- One of the parallel links that keep a robot gripper's fingers straight as they open.
- 500 a year: five to a gripper, all alike, used above and below the gripper's plate.
- Datum: axis of the first pivot, on the face of the plate. The second pivot is 31 mm away and parallel.
- Pivots: steel shoulders, 3.97 mm in diameter. The link turns on them through 85°.
- Height: 5.4 to 5.6 mm is free at each pivot, between the plate or finger on one side and a cover, screw head or washer on the other.
- Beside it: an 8 mm wide arm swings parallel, its centre line never closer than 8.8 mm.
- Load: up to 18 N along the link when the jaws stall.
- Play at a pivot appears six times larger at the jaws.
- Dry classroom use, many short movements.

Bore fit comes first, since the jaws magnify any play. Both eyes are printed undersize in PLA and reamed to 4 H7, with a small lead-in at each end.

The eyes are 5.2 mm high, which leaves 0.2 to 0.4 mm of the free height and uses the rest as bearing length. Between them the bar is only 3.4 mm thick. The difference forms a Ø7 mm collar at each eye, on the side of plate and finger. On that side only the collars rub, and the bar passes 1.8 mm clear of the surfaces they touch.

At 8 mm wide, the bar keeps 0.8 mm from the arm beside it at the closest point. The weakest section is through an eye, about 19 mm²: 18 N gives 1 MPa, so thickness is no concern.

It prints flat with the collars up. The beads run round both eyes and along the bar, in the direction of the pull.

The part in CadQuery (millimetres):

```python
"""Guide link. The collars on its eyes face plate and finger.

The first pivot's axis passes through the origin. z = 0 is the flat side, away from the plate; z points toward the plate.
"""

import cadquery as cq

FIT = 0.3  # lead-in at the ends of the bores
PIVOT_HOLE = 4
CRANK_LENGTH, BAR_W, LINK_T, LINK_EYE, LINK_BEVEL, COLLAR_D = 31, 8, 3.4, 5.2, 0.4, 7
PIVOTS = [(0, 0), (CRANK_LENGTH, 0)]

collars = cq.Workplane("XY").pushPoints(PIVOTS).circle(COLLAR_D / 2).extrude(LINK_EYE)

link = (
    cq.Workplane("XY")
    .center(CRANK_LENGTH / 2, 0)
    .slot2D(CRANK_LENGTH + BAR_W, BAR_W)
    .extrude(LINK_T)
    .faces("|Z")
    .edges()
    .chamfer(LINK_BEVEL)
    .union(collars)
)

# running holes, with a lead-in at both ends
link = (
    link.faces(">Z")
    .workplane(origin=(0, 0, LINK_EYE))
    .pushPoints(PIVOTS)
    .hole(PIVOT_HOLE)
    .edges(cq.selectors.RadiusNthSelector(0))
    .chamfer(FIT)
)

result = link
```
